The front of a small robot rests on one trailing roller, which needs a fork. Ten forks a year, for smooth indoor floors.
Datum: the swivel axis at floor level; z up, mm.
1. A round cap, 10.5 diameter, is glued on at z = 11.1. Its 5 diameter spigot reaches 1.5 lower.
2. The roller is 6.5 diameter and 3.6 wide. Its axle is 3.25 above the floor and 4.6 behind the swivel axis.
3. The axle is a 2 x 10.5 steel pin, its last 3 mm knurled to 2.2. It must sit fast in the fork while the roller turns on it.
4. A 2 mm hex key passes straight up the swivel axis with the roller in place.
5. Load 1 N, from any direction as the fork swings round.

With 11.1 mm of height and a sloped, offset shape, the fork suits nylon powder printing in PA12, its top face down.

Two cheeks, 2.15 mm thick, stand 4.1 mm apart, which gives the roller 0.25 mm a side. The roof is 3 mm thick and leaves 1.6 mm over the roller. The cheeks end 0.8 mm above the floor, which is enough only on smooth floors.

Bosses of 3.6 mm diameter lengthen each pin seat by 0.6 mm. The pin hole is printed at 1.91 mm and then drilled to 1.95 mm through both cheeks in line, because a printed hole is not true enough for a press fit. The knurl holds the pin.

In the top, a pocket 5.3 mm wide and 1.8 mm deep takes the cap's spigot with 0.15 mm play all round. From it a 3.1 mm hole lets the hex key through. The key passes in front of the roller, whose edge is 4.6 - 3.25 = 1.35 mm from the axis.

CAD program (CadQuery, mm):

```python
"""Caster fork. About the swivel axis, with the floor at z = 0."""

import cadquery as cq

TYRE_D = 29
AXLE_Z = TYRE_D / 2
SERVO_T = 12
TAPE_T = 1
BOX_Z = AXLE_Z + SERVO_T / 2 + TAPE_T
PLAY = 0.3  # at printed faces
TRAIL = 4.6
KEY_HOLE = 2.8
SHIM_T = 0.8
WASHER_T = 0.5
CAP_L = 9.5
CAP_PILOT_D = 5
CAP_PILOT_L = 1.5
CAP_LIP = 0.4
BEARING_TOP = BOX_Z - WASHER_T - SHIM_T
CAP_TOP = BEARING_TOP + CAP_LIP
FORK_TOP = CAP_TOP - CAP_L
FORK_W, FORK_GAP, FORK_NOSE, FORK_BACK, FORK_ROOF, FORK_FOOT = 8.4, 4.1, 2.8, 3.8, 3, 0.8
FORK_BROW, FORK_EDGE, FORK_BOSS_D, FORK_BOSS_L = 2, 0.8, 3.6, 0.6
ROLLER_D = 6.5
PIN_L = 10.5
PIN_CORE = 1.91

axle, nose = (-TRAIL, ROLLER_D / 2), -TRAIL - FORK_NOSE
fork = (
    cq.Workplane("YZ")
    .polyline([
        (nose, FORK_FOOT),
        (0, FORK_FOOT),
        (FORK_BACK, ROLLER_D),
        (FORK_BACK, FORK_TOP),
        (nose + FORK_BROW, FORK_TOP),
        (nose, ROLLER_D),
    ])
    .close()
    .extrude(FORK_W / 2, both=True)
    .edges("|X and (not >Z)")
    .fillet(2)
    .edges("(<X or >X) and (not >Z)")
    .fillet(FORK_EDGE)
)

# Bosses round the axle
bosses = cq.Workplane("YZ").center(*axle).circle(FORK_BOSS_D / 2).extrude(FORK_W / 2 + FORK_BOSS_L, both=True)
pin = cq.Workplane("YZ").center(*axle).circle(PIN_CORE / 2).extrude(PIN_L / 2, both=True)
gap = (
    cq.Workplane("XZ")
    .rect(FORK_GAP, 2 * (FORK_TOP - FORK_ROOF))
    .extrude(FORK_W, both=True)
    .edges("|Y")
    .fillet(0.6)
)
fork = fork.union(bosses).cut(pin).cut(gap)

result = (
    fork.faces(">Z")
    .workplane(origin=(0, 0, FORK_TOP))
    .cboreHole(KEY_HOLE + PLAY, CAP_PILOT_D + PLAY, CAP_PILOT_L + PLAY)
)
```
